This plate joins a pallet lift, a conveyor and a pallet stop to four legs. Its top is the datum, with x along the conveyor and the origin at the lift's centre.

- Legs: caps under it at (±300, ±220), each with two M10 screws from below, 58 mm either side in x; 8 mm dowels at (358, 250) and (−242, −190).
- Lift cylinder below: 55 mm boss, four M10 screws on an 89 mm square, 3.9 kN thrust.
- Four guide bushings at (±220, ±110): 40 mm bodies, flanges above with four M5 screws on a 51 mm circle. They must line up with their shafts.
- Conveyor walls: M6 from below at x = ±150 and ±380, y = ±266.
- Gearmotor bracket: M8 at (335, −300) and (365, −300).
- Stop arm: M10 at x = 340 and 380, y = ±30.
- 30 a year.

Everything on the plate takes its height and squareness from it, so flatness matters more than strength. It is laser cut from 20 mm S235 that is bought ground flat. Only the bushing seats and all holes but the two for dowels are then machined, in one holding, and the plate is nickel plated.

The outline is 800 × 660 mm, which leaves 20 mm beyond the outermost stop screws and 30 mm beyond the bracket's. Taken as a beam 600 mm long between the legs, it bends about 0.2 mm under 3.9 kN, at 15 MPa across the central hole.

The bushing seats are 40.1 mm, so the bushings find their shafts' line before their screws are tightened. The centre hole is 56 mm, 1 mm over the boss. Leg, stop, bracket and bushing screws have threads in the plate itself; 20 mm is enough for M10. The dowel holes are drilled and reamed through plate and leg caps together, once the plate is lined up and screwed down: 7.98 mm, which holds the dowels in the caps, then opened to 8.02 mm in the plate to slide.

The part in FreeCAD (millimetres):

```python
"""Deck."""

import FreeCAD as App
import Part
from FreeCAD import Vector

CLEARANCE = {3: 3.4, 4: 4.5, 5: 5.5, 6: 6.6, 8: 9, 10: 11, 12: 13.5}
DOWEL_SLIP = 8.02
LEG_X = 300
LEG_Y = 220
LEG_BOLT = 58
LEG_DOWEL = 30
PLATE_T = 20
BUSHING_D = 40
BUSHING_PCD = 51
BUSHING_SEAT_D = BUSHING_D + 0.1
DECK = (800, 660)
CHAIN_Y = 230
RAIL = (60, 85)
WALL_Y = CHAIN_Y + RAIL[0] / 2
WALL_T = 12
WALL_SCREWS = (-380, -150, 150, 380)
TORQUE_SCREWS = [(335, -300, 0), (365, -300, 0)]
LIFT_GUIDE = (220, 110)
CYLINDER_BOLT = 44.5
CYLINDER_BOSS = (55, 38)
STOP_ARM_SCREWS = (340, 380)
Z = Vector(0, 0, 1)
SIGNS = (-1, 1)


def corners(x, y, z=0):
    return [(i * x, j * y, z) for i in SIGNS for j in SIGNS]


def on_circle(pcd, z=0, about=(0, 0)):
    """Four places on a pitch circle, at 45 degrees to the axes."""
    return [(about[0] + x, about[1] + y, z) for x, y, _ in corners(pcd / 8**0.5, pcd / 8**0.5)]


def holes(d, points, way, depth):
    """Holes from each point along a way; a tapped one is at its major diameter."""
    return [Part.makeCylinder(d / 2, depth, Vector(*p), way) for p in points]


def bushing_seats(guide):
    """Seats and screw holes for four flanged bushings, in a plate under z = 0."""
    seats = holes(BUSHING_SEAT_D, corners(*guide), -Z, PLATE_T)
    screws = holes(5, [p for c in corners(*guide) for p in on_circle(BUSHING_PCD, 0, c)], -Z, PLATE_T)
    return seats + screws


DECK_DOWELS = [(s * LEG_X + LEG_BOLT, s * LEG_Y + LEG_DOWEL, 0) for s in SIGNS]

piece = Part.makeBox(DECK[0], DECK[1], PLATE_T, Vector(-DECK[0] / 2, -DECK[1] / 2, -PLATE_T))
piece = piece.makeFillet(15, [e for e in piece.Edges if e.BoundBox.ZLength > PLATE_T / 2])

cuts = bushing_seats(LIFT_GUIDE)
cuts += holes(CYLINDER_BOSS[0] + 1, [(0, 0, 0)], -Z, PLATE_T)
cuts += holes(DOWEL_SLIP, DECK_DOWELS, -Z, PLATE_T)
cuts += holes(CLEARANCE[10], corners(CYLINDER_BOLT, CYLINDER_BOLT), -Z, PLATE_T)
cuts += holes(10, [(x + s * LEG_BOLT, y, 0) for x, y, _ in corners(LEG_X, LEG_Y) for s in SIGNS], -Z, PLATE_T)
cuts += holes(CLEARANCE[6], [(x, s * (WALL_Y + WALL_T / 2), 0) for x in WALL_SCREWS for s in SIGNS], -Z, PLATE_T)
cuts += holes(8, TORQUE_SCREWS, -Z, PLATE_T)
cuts += holes(10, [(x, s * 30, 0) for x in STOP_ARM_SCREWS for s in SIGNS], -Z, PLATE_T)

result = piece.cut(cuts)
Part.show(result)
```
